- Job: keep ceilings, floors and tilted walls off one rotor of a toy quadcopter, and serve as its foot.
- All sizes in mm from the rotor axis, with z = 0 in the plane of the level guard ring.
- Rotor: blade tips at radius 34.9, up to z 6.5.
- Guard ring: 1.6 rod, radius 42.2. It offers two fixing places, opposite each other across the arm, each between collars 4.8 apart.
- Foot: a spring clip below the motor grips a rod on the axis at z -42.2. The clip is 4.4 long, with a bore of 1.8 and a mouth of 1.2, open downward, and must not slide along the rod.
- It goes on and comes off by hand, and bends in crashes without breaking.
- Four to a craft, 400,000 a year.

A full circle of 1.6 mm rod, 42.2 mm in radius, reaches both the ring and the foot clip. PA6 lets it be sprung wide over the ring and bend in a crash.

The radius also protects the rotor. A plane at 45° that touches ring and hoop lies 42.2 x 0.707 + 0.8 = 30.6 mm from the centre, and the blade tips reach 29.3 mm. That 1.3 mm holds at rest; hard hits are to be tested.

Two clips grip the ring. Each has a 1.8 mm bore and a 1.2 mm mouth, so the 1.6 mm rod snaps in. They are 4.4 mm long and fit between the ring's collars. Their backs are thinned so that they can open. The mouths face inward, so the hoop is pressed on from outside.

At the foot, two collars keep the spring's clip from sliding.

The hoop is moulded flat and parted at mid-rod. The clips' bores run along the mould's draw, so no slide is needed.

CAD program (CadQuery, mm):

```python
"""Hoop."""

import math
import cadquery as cq

PLAY = 0.2                                  # between mouldings: twice their tolerance
RING_R, RING_D = 42.2, 1.6
CLIP_D, CLIP_L, CLIP_BORE, CLIP_MOUTH = 4.4, 4.4, RING_D + PLAY, 1.2
CLIP_RELIEF, CLIP_PAD = 2.8, 0.6            # the back is thinned to spring, beside a pad for the rod
COLLAR_AT, COLLAR_T = 2.4, 1.5              # inner face from the clip's middle; length
SIDES = (1, -1)


def both_sides(half):
    """A whole outline from its half at +y."""
    return [(x, -y) for x, y in half] + half[::-1]


def turned(profile):
    """A profile (radius, z) revolved about z."""
    return cq.Workplane("XZ").polyline(profile).close().revolve(360, (0, 0, 0), (0, 1, 0))


def rod(radius, d):
    """A round rod bent to a ring in the xy plane."""
    return cq.Workplane("XZ").moveTo(radius, 0).circle(d / 2).revolve(360, (0, 0, 0), (0, 1, 0))


def collars():
    """The two collars that keep a clip in place, on a ring where it crosses +y."""
    one = turned([(0, 0), (CLIP_D / 2 - 0.3, 0.1), (CLIP_D / 2, 0.4), (CLIP_D / 2, 0.7), (CLIP_D / 2 - 0.5, 1), (1.05, COLLAR_T - 0.2), (0, COLLAR_T)])
    return [
        one.rotate((0, 0, 0), (0, 1, 0), 90 * side)
        .translate((0, RING_R, 0))
        .rotate((0, 0, 0), (0, 0, 1), -side * math.degrees(COLLAR_AT / RING_R))
        for side in SIDES
    ]


def clip_body():
    r, h = CLIP_D / 2, CLIP_L / 2
    return turned([(0, -h), (r - 0.35, -h), (r - 0.03, 0.3 - h), (r, 0), (r - 0.03, h - 0.3), (r - 0.35, h), (0, h)])


def clip_slot():
    """A clip's bore along z and its mouth toward +x, with a lead-in."""
    m = CLIP_MOUTH / 2
    h = CLIP_L / 2 + 0.1
    relief = (
        cq.Workplane("XY").circle(CLIP_RELIEF / 2).extrude(h, both=True)
        .cut(cq.Workplane("XY").box(CLIP_D, CLIP_D, 2 * h + 1, centered=(False, True, True)))
        .cut(cq.Workplane("XY").box(CLIP_D, CLIP_PAD, 2 * h + 1))
    )
    bore = cq.Workplane("XY").circle(CLIP_BORE / 2).extrude(h, both=True)
    mouth = (
        cq.Workplane("XY")
        .polyline(both_sides([(0, m), (1.1, m), (2.5, m + 0.55)])).close()
        .extrude(h, both=True)
    )
    return bore.union(mouth).union(relief)


def make_hoop():
    """Drawn flat; its foot is at +y."""
    hoop = rod(RING_R, RING_D)
    for collar in collars():
        hoop = hoop.union(collar)
    body = clip_body().translate((RING_R, 0, 0))
    slot = clip_slot().rotate((0, 0, 0), (0, 0, 1), 180).translate((RING_R, 0, 0))
    for angle in (0, 180):
        hoop = hoop.union(body.rotate((0, 0, 0), (0, 0, 1), angle))
        hoop = hoop.cut(slot.rotate((0, 0, 0), (0, 0, 1), angle))
    return hoop


result = make_hoop()
```
